In the gearbox of a small robot's drive, this piece gives the second-last 3 to 1 step and passes the torque on to the last wheel. It turns on a fixed 2 mm steel spindle, 12 mm from the parallel output axis, between a thrust face taken as height zero and a plate at 7.1 mm; on the output axis a driving pinion with 12 teeth of module 0.5 reaches up to 4.1 mm, and the driven wheel with 36 teeth lies from 4.2 to 7.0 mm, while a bevel pinion crosses beneath, beside the spindle, and rises to 1.4 mm. All these spur teeth have a pressure angle of 20°; the pinions' profiles are shifted outward by 0.3 of a module, and the wheels' inward by as much. At a stall the piece carries 0.083 N m, it runs greased at up to about 530 rpm, and 100,000 are needed a year.

The spindle spacing of 12 mm and module 0.5 fix a 36-tooth wheel and a 12-tooth pinion, moulded as one piece. At a stall the pinion carries 83 N mm / 3 mm = 28 N over 2.8 mm of mesh. With a form factor of 0.3 that is 67 MPa at the tooth root. Acetal would be at its yield strength, so I use nylon with 30 % glass.

The wheel carries only a third of that force, and 1.6 mm of width is enough. It lies from 2.3 to 3.9 mm up, which clears the bevel pinion by 0.9 mm. A slim hub, 4.2 mm across, reaches down to the thrust face past that pinion.

The bore runs the full 6.9 mm, which limits the gear's lean on its spindle to 1.8°, with 0.22 mm of play at the ends. It is 2.15 mm at its narrowest, half way, and widens to both ends for release from the mould. End float is 0.2 mm.

The model, in CadQuery:

```python
"""Third gear. Z runs up its spindle; the thrust face lies at Z = 1.9, so heights here are 1.9 more than those counted from it."""

import math
import cadquery as cq

SLIP = 0.15  # play of a peg or spindle in a moulded or drilled hole
DRAFT = 0.6
STEEL_PIN = 2
MODULE = 0.5
PINION_T = 12
WHEEL_T = 36
SHIFT = 0.3
BACKLASH = 0.1
PRESSURE_ANGLE = 20
STAGE_Y = ((-1, 1.3), (4.2, 5.8), (6.1, 8.9))  # the gearbox's three spur wheels; the second is this gear's, and the third is the one that it drives
THIRD_FOOT = 2
GEAR_HUB_D = 4.2


def lean(depth):
    """What the draft takes over that depth."""
    return depth * math.tan(math.radians(DRAFT))


def turned(*points):
    """Revolves a profile of (radius, height) points about Z."""
    return cq.Workplane("XZ").polyline(points).close().revolve(360, (0, 0, 0), (0, 1, 0))


def flank(teeth, shift):
    """Root, and three points up the involute of a tooth that stands on X, each as radius and angle."""
    pitch, pressure = MODULE * teeth / 2, math.radians(PRESSURE_ANGLE)
    base, root, tip = pitch * math.cos(pressure), pitch + MODULE * (shift - 1.25), pitch + MODULE * (shift + 1)
    thick = MODULE * (math.pi / 2 + 2 * shift * math.tan(pressure)) - BACKLASH / 2
    involute = lambda angle: math.tan(angle) - angle
    half = lambda r: thick / (2 * pitch) + involute(pressure) - involute(math.acos(min(base / r, 1)))
    start = max(base, root + 0.1)
    return [(r, half(r)) for r in (root, start, (start + tip) / 2, tip)]


def spur(teeth, start, end):
    points = flank(teeth, SHIFT if teeth == PINION_T else -SHIFT)
    tooth = [(r, -angle) for r, angle in points] + points[::-1]  # from root to root
    outline = cq.Workplane("XY", origin=(0, 0, start))
    for k in range(teeth):
        turn = 2 * math.pi * k / teeth
        p = [(r * math.cos(turn + angle), r * math.sin(turn + angle)) for r, angle in tooth]
        outline = outline.lineTo(*p[0]) if k else outline.moveTo(*p[0])
        outline = (
            outline.lineTo(*p[1])
            .threePointArc(p[2], p[3])
            .lineTo(*p[4])
            .threePointArc(p[5], p[6])
            .lineTo(*p[7])
        )
    return outline.close().extrude(end - start)


def running_bore(start, end):
    """An opening that is drafted from both ends, narrowest half way."""
    middle = (start + end) / 2
    waist = (STEEL_PIN + SLIP) / 2
    mouth = waist + lean((end - start) / 2)
    return turned((0, start), (mouth, start), (waist, middle), (mouth, end), (0, end))


(low, high), top = STAGE_Y[1], STAGE_Y[2][1]
hub_r = GEAR_HUB_D / 2
hub = turned((0, THIRD_FOOT), (hub_r - lean(low - THIRD_FOOT), THIRD_FOOT), (hub_r, low), (0, low))

result = (
    spur(WHEEL_T, low, high)
    .union(spur(PINION_T, high, top))
    .union(hub)
    .cut(running_bore(THIRD_FOOT, top))
)
```
